Design the link of a gripper's toggle, which is squeezed with 2.03 kN each time the jaw locks. From its upper pin as datum, the lower pin lies 15 mm away. The upper pin is 6 mm thick and turns in a lined bush, 8 mm outside and 10 mm long, that the link carries between two arm plates 13.2 mm apart. The lower pin is 8 mm thick and fixed in the link. In the link's middle it carries a roller of 16 mm diameter and 8 mm width, which rolls on a track 8 mm below that pin. A sliding fork, also 13.2 mm wide inside, straddles the link there. The link swings through 50 degrees. Greased, with some grit; 500 a year.

The roller has to sit in line with the force, so the link's lower end becomes a fork round it. I make the link 12.8 mm wide, for 0.2 mm of play on each side, and the fork's gap 8.2 mm. That leaves cheeks of 2.3 mm. Each bears 1,015 N on the 8 mm pin over the 2 mm inside its chamfer, or 1,015/(8 × 2) = 63 MPa, which tempered 42CrMo4 takes without further hardening.

The ends are rounded to 5.5 mm, so that only the roller can touch the track at any angle. The fork's root stands 0.4 mm off the roller and leaves 2.6 mm of steel under the bush.

The shape is a short block with a slot and two holes at right angles to its length. I mill it from bar and ream both holes in it, because a skewed pin would load one end of the roller.

The part in FreeCAD (millimetres):

```python
"""Link. The upper pin's axis is z, through the origin; x runs down the link to the lower pin."""

import FreeCAD as App
import Part
from FreeCAD import Vector

EDGE = 0.3
PRESS = 0.02
LINK_L, LINK_W, LINK_R, LINK_GAP = 15, 12.8, 5.5, 8.2
KNEE_D = 8
LINK_BUSH_D = 8
ROLLER_D = 16
ROLLER_ROOM = 8.4


def mouths(part, d):
    """The round edges of diameter d."""
    return [
        e for e in part.Edges
        if isinstance(e.Curve, Part.Circle) and len(e.Vertexes) == 1 and abs(2 * e.Curve.Radius - d) < 0.001
    ]


def pin_holes(part, *holes):
    """Through holes (centre, d) with a lead-in at each mouth."""
    for (x, y), d in holes:
        part = part.cut(Part.makeCylinder(d / 2, 2 * LINK_W, Vector(x, y, -LINK_W)))
        part = part.makeChamfer(EDGE, mouths(part, d))
    return part


def link_outline():
    z = -LINK_W / 2
    a, b = Vector(0, -LINK_R, z), Vector(LINK_L, -LINK_R, z)
    c, d = Vector(LINK_L, LINK_R, z), Vector(0, LINK_R, z)
    return Part.Face(Part.Wire([
        Part.LineSegment(a, b).toShape(),
        Part.Arc(b, Vector(LINK_L + LINK_R, 0, z), c).toShape(),
        Part.LineSegment(c, d).toShape(),
        Part.Arc(d, Vector(-LINK_R, 0, z), a).toShape(),
    ]))


link = link_outline().extrude(Vector(0, 0, LINK_W))
# fork for the roller
link = link.cut(Part.makeBox(
    2 * ROLLER_ROOM, ROLLER_D, LINK_GAP,
    Vector(LINK_L - ROLLER_ROOM, -ROLLER_D / 2, -LINK_GAP / 2),
))
link = link.cut(Part.makeCylinder((KNEE_D - PRESS) / 2, 2 * LINK_W, Vector(LINK_L, 0, -LINK_W)))
ends = sorted(mouths(link, KNEE_D - PRESS), key=lambda e: e.CenterOfMass.z)
link = link.makeChamfer(EDGE, [ends[0], ends[-1]])

result = pin_holes(link, ((0, 0), LINK_BUSH_D))
Part.show(result)
```
